Between the foot and the adjustable head of a raised floor pedestal stands a column, and 200,000 of them are needed a year. Measured from the slab, it starts on the flat upper face of a 3.5 mm steel foot plate, to which it must be joined, and ends at 460 mm, where an M20 nut (ISO 4032, countersink up to 21.6 mm) rests on it. The head's M20 stud, 19.62 to 19.96 mm over its crests, slides 50 to 100 mm into the column; with 50 mm inside, a point 90 mm above the column may rock 4 mm in all. The load is 4 kN at 25 mm off the axis with the top free, or 8 kN at that offset with the top held sideways. The column may weigh 0.55 kg, and works in dry indoor air.

One round tube can guide the stud in its bore and seat the nut on its end. The rocking limit sets the bore at 20.2 mm within 0.1: the loosest pair rocks 3.1 mm and the tightest still clears by 0.14 mm.

With 24 mm outside, the wall is 1.9 mm. In E355 steel, 4 kN with the top free gives about 235 MPa at the foot, including the sway and an estimated 2 mm for the foot's own give, against a yield of 355. At 8 kN with the top held, the edge just reaches yield, well short of collapse. A 2.5 mm wall would weigh 0.64 kg, over the limit.

The size is a mill run, sawn and faced square. Both top edges are broken by only 0.2 mm, which leaves the nut a seat 1 mm wide outside its countersink. The lower end is ring projection welded to the plate through the whole wall. For this the tube is cut 457.5 mm long, as the weld uses up 1 mm, and its lower end is bevelled at 30 degrees to the end face, outward from a 0.5 mm land at the bore's edge where the current starts. The finished tube is 456.5 mm long, with the weld's flash as a 1.7 mm fillet inside the bore, far below the stud.

The part in CadQuery (millimetres):

```python
"""Tube, as welded. Z = 0 is its lower end, on the foot plate's upper face, 3.5 mm above the slab."""

import cadquery as cq

HEIGHT = 460
TUBE_D = 24
TUBE_WALL = 1.9  # ordered by its bore, within 0.1, with the inner seam scarfed
BORE_D = TUBE_D - 2 * TUBE_WALL
EDGE_BREAK = 0.2  # both edges of the top end
FLASH = 1.7  # metal that the weld squeezes inward, a fillet inside the bore
SHEET = 3.5
TUBE_LENGTH = HEIGHT - SHEET

tube = (
    cq.Workplane("XY")
    .circle(TUBE_D / 2)
    .circle(BORE_D / 2)
    .extrude(TUBE_LENGTH)
    .faces(">Z")
    .edges()
    .chamfer(EDGE_BREAK)
)

flash = (
    cq.Workplane("XZ")
    .polyline([(BORE_D / 2 - FLASH, 0), (BORE_D / 2, 0), (BORE_D / 2, FLASH)])
    .close()
    .revolve(360, (0, 0, 0), (0, 1, 0))
)

result = tube.union(flash)
```
